Five of these stand round a 200 mm wafer in a robot's hand. Each steers a descending wafer towards the centre, then stops it from sliding out.

Datum: the fixing screw's axis, at the seat. The wafer's centre is 110 mm inboard.

- Seat: flat, ending 9 mm inboard; M2 thread, 5.6 mm deep.
- Outboard, the frame has an upright flat, 3 mm from the axis, at least 5 mm wide and 8 mm deep. Use it to set the radius.
- Screw: M2 × 6 cap head, 3.8 mm across, 0.04 N m, driven from above.
- Wafer at rest: 200 ±0.2 mm across, from 0.2 to 0.925 mm above the seat. Stop it at 100.4 mm radius.
- Catch a wafer 2 mm off centre.
- Push: 0.52 N outward.
- Height above the seat: 7 mm at most.
- No metal on the wafer; no static from rubbing; vacuum, 100 °C.
- 750 a year.

Rubbing without metal or static points to static-dissipative PEEK. At 750 a year it is milled from block, with seat, heel, land and slope cut from one zero.

The land stands 9.6 mm inboard, which is 100.4 mm from the wafer's centre. It is upright for 1.2 mm, so it covers the wafer's whole edge and a push cannot lift the wafer. Above it, a slope 30° from upright runs to 4.7 mm height and opens by 2.0 mm. The largest wafer is caught 2.3 mm off centre.

A heel, 3 mm deep and 1.6 mm thick, hooks over the outboard flat and stops the guide inward. The close 2.1 mm hole limits outward slip to 0.05 mm. The 1.6 mm strap takes about 100 N of clamp at 13 MPa under the head.

The nose starts 3.2 mm from the axis, 1.3 mm clear of the screw head. It narrows from 4.8 mm to a flat 0.7 mm wide between rounded corners at the rim.

CAD program (CadQuery, mm):

```python
"""Guide."""

from math import radians, tan
import cadquery as cq

WAFER_D = 200
POCKET_R = WAFER_D / 2 + 0.4
SCREW_R = 110
THREAD_D = 2
FLAT_R = 113
GUIDE_W, STRAP_T = 4.8, 1.6
HEEL_X, HEEL_T, HEEL_H, HEEL_CORNER_R = FLAT_R - SCREW_R, 1.6, 3, 0.5
LAND_X, LAND_W, LAND_CORNER_R = POCKET_R - SCREW_R, 2, 0.8
LAND_H = 1.2  # upright from below the wafer to above it
NOSE_BACK_X, NOSE_H, SLOPE_A = -3.2, 4.7, 30
GUIDE_HOLE_D = THREAD_D + 0.1  # close: the screw stops the guide outward, the heel inward


def guide_plan():
    """The guide's outline: a strap whose nose narrows to the land."""
    side = [(HEEL_X + HEEL_T, GUIDE_W / 2), (NOSE_BACK_X, GUIDE_W / 2), (LAND_X, LAND_W / 2)]
    return (
        cq.Workplane("XY", origin=(0, 0, -HEEL_H))
        .polyline(side + [(x, -y) for x, y in reversed(side)])
        .close()
        .extrude(HEEL_H + NOSE_H)
        .edges("|Z and <X")
        .fillet(LAND_CORNER_R)
        .edges("|Z and >X")
        .fillet(HEEL_CORNER_R)
    )


back, crest = HEEL_X + HEEL_T, LAND_X + (NOSE_H - LAND_H) * tan(radians(SLOPE_A))
# Seat, heel, strap, nose, the slope that centres the wafer and the land that stops it
guide = (
    cq.Workplane("XZ")
    .polyline([(LAND_X, 0), (HEEL_X, 0), (HEEL_X, -HEEL_H), (back, -HEEL_H), (back, STRAP_T), (NOSE_BACK_X, STRAP_T),
               (NOSE_BACK_X, NOSE_H), (crest, NOSE_H), (LAND_X, LAND_H)])
    .close()
    .extrude(GUIDE_W / 2, both=True)
    .intersect(guide_plan())
    .cut(cq.Workplane("XY").circle(GUIDE_HOLE_D / 2).extrude(STRAP_T))
)

result = guide
```
